Upper housing of a round robot vacuum. Datum: body centre, z up from the flat underside, y forward; mm.
1. Base: meets you at z 9, radius 145; its lip, radius 142.6, rises to z 12. Its 2.6 tapping screws reach z 38 at (±131, −6), (±65.5, −112), (±63.5, 115.5), from sockets 6.2 across with floors at z 32. Each side of its rim has a notch 6 wide, which starts at x ±135.2, y 10 and slants 20 degrees rearward as it runs out; the upper housing carries it on upward.
2. Dust bin: 172 wide, y −102 to 44.5, lifts out upward. Below z 31 the base guides it. Two 16 wide arms at y −9 hook up at z 38.7, 6.9 to 8.3 outside its sides, 9.5 N each. Fingers must reach them.
3. Its cover's 16 wide loops stand 2.3 out at y 17 and −40.
4. Lid: 1.6 thick, flush, laps the bin by 6.5, with an ear over each arm, 27 wide and reaching 25.5 out from the bin's side; tongues at x ±62 in front, finger catch behind.
5. Rear air outlet: 88 wide, up to z 29.4, 1.2 l/s.
6. Button 16 at (0, 65); light rod 3 at (20, 62); plug grip 8.5 at (−20, 62).
7. Top below z 61; 100,000 yearly.

This piece is both the visible skin and the frame that holds the bin down. I mould it in ABS, with a 2.2 mm side wall and a 2 mm top at z 54.

Everything opens along z except the air outlet. Its twelve slots, 4 × 20 mm, need one slide at the rear. Up to z 29.4 they pass 1.2 l/s at about 1.5 m/s.

A collar hangs from the top to z 31.3 and guides the bin with 0.6 mm of play on each side, behind a 45 degree lead-in. Beside each arm a recess reaches 23 mm out and is 22 mm wide, enough for a finger. Its 1.6 mm floor is the ledge for the hook, which overlaps it by 1.2 mm.

The six screw bosses are 5.9 mm at the tip, so they enter the base's sockets. A 1.7 mm rib ties each to the side wall. A step 1.6 mm deep takes the lid, with windows for its tongues and a scoop for the finger at its catch. The scoop's sides lean 3 degrees, as the mould's halves shut on each other there.

The part in FreeCAD (millimetres):

```python
"""Shell."""

import math
import FreeCAD as App
import Part
from FreeCAD import Vector

BODY_R = 145
HEIGHT = 54  # sole to top
SOLE_R = 134.5
SEAM_Z = 9
SHOULDER_Z = 35
TOP_R = 129
WALL = 2
SIDE_WALL = 2.2
THIN = 1.6  # wall of the inner mouldings
DRAFT, PIN_DRAFT = 0.7, 0.6
SHUT_DRAFT = 3  # of edges along which a mould's halves shut on each other
NOTCH_Y, NOTCH_W, NOTCH_SLANT = 10, 6, 20
BODY_SCREWS = [(s * x, y) for x, y in ((131, -6), (65.5, -112), (63.5, 115.5)) for s in (-1, 1)]
BODY_SCREW_Z = 30
VENTS, VENT_W, VENT_PITCH, VENT_Z, VENT_H = 12, 4, 6.7, 23, 20
LARGE = 2.6
BLOWER_Z = 31
BIN_W = 172
BIN_FRONT = 44.5
BIN_REAR = -102
BIN_CORNERS = (14, 44)
BIN_PLAY = 0.65
BIN_LEAD = 1.6
LATCH_YS = (17, -40)
LOOP_W, LOOP_T, LOOP_Z = 16, 2.2, 34.5
LATCHES = [(side * BIN_W / 2, y, 90 - 90 * side) for side in (-1, 1) for y in LATCH_YS]
HOLD_Y, HOLD_Z, HOLD_W, HOLD_GAP, HOLD_T, HOLD_BARB = -9, 38.7, 16, 4.2, 2.4, 1.2
HOLD_EDGE = HOLD_GAP + HOLD_T + 0.5
HOLDS = [(side * BIN_W / 2, HOLD_Y, 90 - 90 * side) for side in (-1, 1)]
FINGER_L, FINGER_W = 23, 22
GUIDE_Z = BLOWER_Z + 0.3
GUIDE_T = 1.25
LID_LAP = 6.5
LID_T = 1.6
LID_TONGUE_X = 62
LID_TONGUE_W = 14
CATCH_W = 32
CATCH_EDGE = 4.85
SCOOP_L = 15
SCOOP_W = 20
SCOOP_Z = 45.5
CATCH_PLACE = (0, BIN_REAR - LID_LAP, 270)
BOARD_Z = 34
BOARD_T = 1.6
BOARD_TOP = BOARD_Z + BOARD_T
BUTTON_Y = 65
BUTTON_D = 16
COLLAR_Z = 50
JACK_AT = (-20, 62)
JACK_H = 14
GUIDE_AT = (20, 62)
GUIDE_D = 3
SLOPE, PIN_SLOPE = (math.tan(math.radians(angle)) for angle in (DRAFT, PIN_DRAFT))


def outline(*corners):
    """A polygon through (x, y) or (x, y, corner radius)."""
    return [(*corner, 0)[:3] for corner in corners]


def oblong(width, length, radius=0, at=(0, 0)):
    x, y = at
    return outline(*[(x + u * width / 2, y + v * length / 2, radius) for u, v in ((-1, -1), (1, -1), (1, 1), (-1, 1))])


def bends(corners, z=0):
    """Each corner's point and radius, with the directions into and out of it."""
    points = [Vector(x, y, z) for x, y, radius in corners]
    result = []
    for i, point in enumerate(points):
        into = (point - points[i - 1]).normalize()
        away = (points[(i + 1) % len(points)] - point).normalize()
        result.append((point, corners[i][2], into, away))
    return result


def rounds(corners, z=0):
    """Each corner's round: its start, end, centre and signed angle in degrees."""
    result = []
    for point, radius, into, away in bends(corners, z):
        turn = math.atan2(into.cross(away).z, into.dot(away))
        reach = radius * math.tan(abs(turn) / 2)
        start, end = point - into * reach, point + away * reach
        centre = start + Vector(-into.y, into.x, 0) * math.copysign(radius, turn)
        result.append((start, end, centre, math.degrees(turn)))
    return result


def inset(corners, depth):
    """The outline with all its sides moved inwards by depth."""
    area = sum(a[0] * b[1] - a[1] * b[0] for a, b in zip(corners, corners[1:] + corners[:1]))
    depth = math.copysign(1, area) * depth
    result = []
    for point, radius, into, away in bends(corners):
        sine = into.cross(away).z
        moved = point + (away - into) * (depth / sine)
        result.append((moved.x, moved.y, radius - math.copysign(1, sine) * depth if radius else 0))
    return result


def wire(corners, z=0):
    """The closed wire of an outline at height z."""
    arcs = rounds(corners, z)
    edges = []
    for i, (start, end, centre, turn) in enumerate(arcs):
        if corners[i][2]:
            middle = centre + App.Rotation(Vector(0, 0, 1), turn / 2).multVec(start - centre)
            edges.append(Part.Arc(start, middle, end).toShape())
        edges.append(Part.LineSegment(end, arcs[(i + 1) % len(arcs)][0]).toShape())
    return Part.Wire(edges)


def upright(corners):
    """The face of an outline in (x, z)."""
    return Part.Face(wire(outline(*corners))).rotated(Vector(0, 0, 0), Vector(1, 0, 0), 90)


def turned(*corners):
    """The revolve about z of an outline in (r, z)."""
    return upright(corners).revolve(Vector(0, 0, 0), Vector(0, 0, 1), 360)


def drawn(sketch, start, end, draft=DRAFT):
    """The sketch at height start, extruded to end and narrowing by the draft."""
    root = Part.Face(wire(sketch, start))
    if not draft:
        return root.extrude(Vector(0, 0, end - start))
    last = inset(sketch, math.tan(math.radians(draft)) * abs(end - start))
    faces = [root, Part.Face(wire(last, end))]
    lower, upper = rounds(sketch, start), rounds(last, end)
    for i, (a, b, centre, turn) in enumerate(lower):
        c, d = upper[i][:2]
        if sketch[i][2]:
            side = Part.LineSegment(a, c).toShape()
            faces.append(side.revolve(centre, Vector(0, 0, math.copysign(1, turn)), abs(turn)))
        after = (i + 1) % len(lower)
        faces.append(Part.Face(Part.makePolygon([b, lower[after][0], upper[after][0], d, b])))
    skin = Part.makeShell(faces)
    skin.sewShape()
    return Part.Solid(skin)


def flared(first, start, last, end):
    """A ruled loft between two sketches at two heights."""
    return Part.makeLoft([wire(first, start), wire(last, end)], True, True)


def post(d, root, tip, lead=0.3):
    """A drafted boss or peg, d across at its chamfered tip."""
    way = math.copysign(lead, tip - root)
    return turned((0, root), (d / 2 + SLOPE * abs(tip - root), root), (d / 2, tip - way), (d / 2 - lead, tip), (0, tip))


def bore(d, mouth, end, lead=0.3):
    """A pin hole with a lead-in at its mouth."""
    way = math.copysign(lead, end - mouth)
    return turned((0, mouth), (d / 2 + lead, mouth), (d / 2, mouth + way), (d / 2, end), (0, end))


def bearing(d, mouth, end, lead=0.3):
    """A drafted hole with a lead-in, d across at its far end."""
    way, r = math.copysign(lead, end - mouth), d / 2 + PIN_SLOPE * abs(end - mouth)
    return turned((0, mouth), (r + lead, mouth), (r, mouth + way), (d / 2, end), (0, end))


def pilot(screw, mouth, end):
    """The hole for a tapping screw, 0.8 d across where its thread bites."""
    return bearing(0.8 * screw - 2 * PIN_SLOPE * (abs(end - mouth) - 3), mouth, end)


def across(width, *corners):
    """An outline in (x, z), extruded to both sides of y = 0."""
    return upright(corners).translated(Vector(0, width / 2, 0)).extrude(Vector(0, -width, 0))


def put(shape, x, y, angle=0):
    """A copy of the shape, turned about z and moved to (x, y)."""
    return shape.rotated(Vector(0, 0, 0), Vector(0, 0, 1), angle).translated(Vector(x, y, 0))


def placed(shape, spots):
    return [put(shape, *spot) for spot in spots]


def bin_plan(grow=0.0):
    x, front, corner = BIN_W / 2 + grow, BIN_FRONT + grow, BIN_CORNERS[0] + grow
    rear, rear_corner = BIN_REAR - grow, BIN_CORNERS[1] + grow
    return outline((-x, rear, rear_corner), (x, rear, rear_corner), (x, front, corner), (-x, front, corner))


def eared(lap, reach, half, corner, grow):
    """The bin's plan, wider by lap, with an ear over each of its arms."""
    x, out, half, corner, inner = BIN_W / 2 + lap + grow, BIN_W / 2 + reach + grow, half + grow, corner + grow, 3 - grow
    ear = (x, HOLD_Y - half, inner), (out, HOLD_Y - half, corner), (out, HOLD_Y + half, corner), (x, HOLD_Y + half, inner)
    side = [(x, BIN_REAR - lap - grow, BIN_CORNERS[1] + lap + grow), *ear, (x, BIN_FRONT + lap + grow, BIN_CORNERS[0] + lap + grow)]
    return outline(*side, *[(-u, v, radius) for u, v, radius in reversed(side)])


def lid_plan(grow=0.0):
    return eared(LID_LAP, FINGER_L + 2.5, FINGER_W / 2 + 2.5, 8, grow)


def notch_plan(side, grow=0.0):
    """The slanted notch in one side of the rim."""
    x, lean, half = SOLE_R + 0.7 - grow, math.tan(math.radians(NOTCH_SLANT)), NOTCH_W / 2 + grow
    inner, outer = NOTCH_Y + grow * lean, NOTCH_Y - (BODY_R + 5 - SOLE_R) * lean
    return outline((side * x, inner - half, 1 + grow), (side * (BODY_R + 5), outer - half), (side * (BODY_R + 5), outer + half), (side * x, inner + half, 1 + grow))


def shell_skin(inset, start):
    """The shell as a solid, or the room inside it."""
    lean = math.atan2(BODY_R - TOP_R, HEIGHT - SHOULDER_Z)
    knee, brow = inset * math.tan(lean / 2), inset * math.tan(math.pi / 4 - lean / 2)
    return turned((0, start), (BODY_R - inset, start), (BODY_R - 0.4 - inset, SHOULDER_Z + 1 - knee, 7 - inset), (TOP_R - brow, HEIGHT - min(inset, WALL), 12 - inset), (0, HEIGHT - min(inset, WALL)))


def barb_room():
    """Under the floor of a finger recess; the bin's wall lies at x = 0."""
    return drawn(oblong(HOLD_EDGE + HOLD_BARB + 1.4, HOLD_W + 1.2, 0.6, ((HOLD_EDGE + HOLD_BARB - 0.6) / 2, 0)), HOLD_Z, GUIDE_Z, -SHUT_DRAFT)


def scoop(grow=0.0):
    """The room for the finger that presses the lid's catch."""
    start, end = CATCH_EDGE - (0 if grow else 1), CATCH_EDGE + SCOOP_L + grow
    half, corner = SCOOP_W / 2 + grow, 7 + grow
    return put(drawn(outline((start, -half), (end, -half, corner), (end, half, corner), (start, half)), HEIGHT, SCOOP_Z - grow, SHUT_DRAFT), *CATCH_PLACE)


def tongue_windows(start):
    """The ways for the lid's tongues under the shell's top, from y = start."""
    edge, under, foot = BIN_FRONT + LID_LAP + 0.3, HEIGHT - WALL, HEIGHT - LID_T - WALL
    window = across(LID_TONGUE_W + 1, (start, foot), (edge + 3.5, foot), (edge + 3.5, under), (edge, under), (edge, HEIGHT - LID_T), (start, HEIGHT - LID_T))
    return [put(window, side * LID_TONGUE_X, 0, 90) for side in (-1, 1)]


ledge, under, seat = HEIGHT - LID_T, HEIGHT - WALL, BODY_SCREW_Z + WALL
within = shell_skin(1, SEAM_Z)
pocket = lambda grow: oblong(2 * (LOOP_T + 1.2 + grow), LOOP_W + 3 + 2 * grow, 1 + grow)
recess = lambda grow: oblong(FINGER_L + 8 + 2 * grow, FINGER_W + 2 * grow, 6 + grow, (FINGER_L / 2 - 4, 0))

shell = shell_skin(0, SEAM_Z).cut(shell_skin(SIDE_WALL, SEAM_Z))
for side in (-1, 1):
    shell = shell.fuse(drawn(notch_plan(side, WALL + 0.4), HEIGHT, SEAM_Z).common(within)).removeSplitter()
    shell = shell.cut(flared(notch_plan(side), SEAM_Z, notch_plan(side, 0.55), HEIGHT))
vent = drawn(oblong(VENT_W, VENT_H, 0.9), 20, 0).rotated(Vector(0, 0, 0), Vector(1, 0, 0), 90)
shell = shell.cut([vent.translated(Vector((i - (VENTS - 1) / 2) * VENT_PITCH, -BODY_R + 15, VENT_Z)) for i in range(VENTS)])

# Screw bosses, each tied to the wall
bosses = []
for x, y in BODY_SCREWS:
    spot = (x, y, math.degrees(math.atan2(y, x)))
    bosses.append(put(post(5.9, HEIGHT, seat), *spot).common(within))
    bosses.append(put(drawn(oblong(12, 1.7, at=(8, 0)), HEIGHT, seat + 2, 0.55), *spot).common(within))
shell = shell.fuse(bosses).removeSplitter()
shell = shell.cut(placed(pilot(LARGE, seat, HEIGHT - 5.5), BODY_SCREWS))

# Ledge for the lid, and the collar of the bin's well with its pockets and finger recesses
shell = shell.fuse([drawn(lid_plan(0.25 + WALL), HEIGHT - 1, ledge - WALL), drawn(bin_plan(BIN_PLAY + GUIDE_T), ledge, GUIDE_Z), scoop(THIN).common(within)]).removeSplitter()
shell = shell.fuse(placed(drawn(pocket(GUIDE_T), ledge, GUIDE_Z), LATCHES)).removeSplitter()
shell = shell.fuse(
    placed(drawn(recess(THIN), ledge, HOLD_Z), HOLDS)
    + placed(drawn(oblong(2 * (HOLD_EDGE + HOLD_BARB + 0.8 + GUIDE_T), HOLD_W + 2 + 2 * GUIDE_T, 2.2), HOLD_Z, GUIDE_Z), HOLDS)
).removeSplitter()
start, (end, y) = BIN_W / 2 + FINGER_L + 0.5, BODY_SCREWS[1]
shell = shell.fuse([drawn(oblong(end - 2 - start, 1.3, at=(side * (start + end - 2) / 2, y)), HEIGHT, HOLD_Z + 0.5, 0.55).common(within) for side in (-1, 1)]).removeSplitter()
shell = shell.cut([drawn(lid_plan(0.3), HEIGHT, ledge), drawn(bin_plan(BIN_PLAY), HEIGHT, GUIDE_Z - 1), drawn(bin_plan(BIN_PLAY + BIN_LEAD), ledge, ledge - BIN_LEAD - 0.3, 45)])
shell = shell.cut(placed(drawn(pocket(0), HEIGHT, LOOP_Z - 1.7), LATCHES) + placed(drawn(pocket(1.4), ledge, ledge - 1.7, 45), LATCHES))
shell = shell.cut(
    placed(drawn(recess(0), HEIGHT, HOLD_Z + THIN), HOLDS)
    + placed(drawn(oblong(2 * HOLD_EDGE, HOLD_W + 0.8, 0.6), HOLD_Z + THIN, HOLD_Z, 0), HOLDS)
    + placed(barb_room(), HOLDS)
)
slot = put(drawn(oblong(CATCH_EDGE + 2, CATCH_W + 1.2, 0.5, (CATCH_EDGE / 2 - 1, 0)), HEIGHT, ledge - WALL, 0), *CATCH_PLACE)
shell = shell.cut([slot, scoop(), *tongue_windows(BIN_FRONT)])

# Button collar, charging port and light guide
jack = BOARD_TOP + JACK_H + 0.4
shell = shell.fuse([
    put(post(BUTTON_D + 3.6, under + 0.5, COLLAR_Z), 0, BUTTON_Y),
    put(post(12, under + 0.5, jack), *JACK_AT),
    put(post(GUIDE_D + 3, under + 0.5, COLLAR_Z), *GUIDE_AT),
]).removeSplitter()
shell = shell.cut([
    put(bore(BUTTON_D + 0.8, COLLAR_Z, HEIGHT), 0, BUTTON_Y),
    put(turned((0, jack), (4.4, jack), (5, HEIGHT), (0, HEIGHT)), *JACK_AT),  # takes the plug's grip
    put(bore(GUIDE_D, COLLAR_Z, HEIGHT), *GUIDE_AT),
])

result = shell.removeSplitter()
Part.show(result)
```
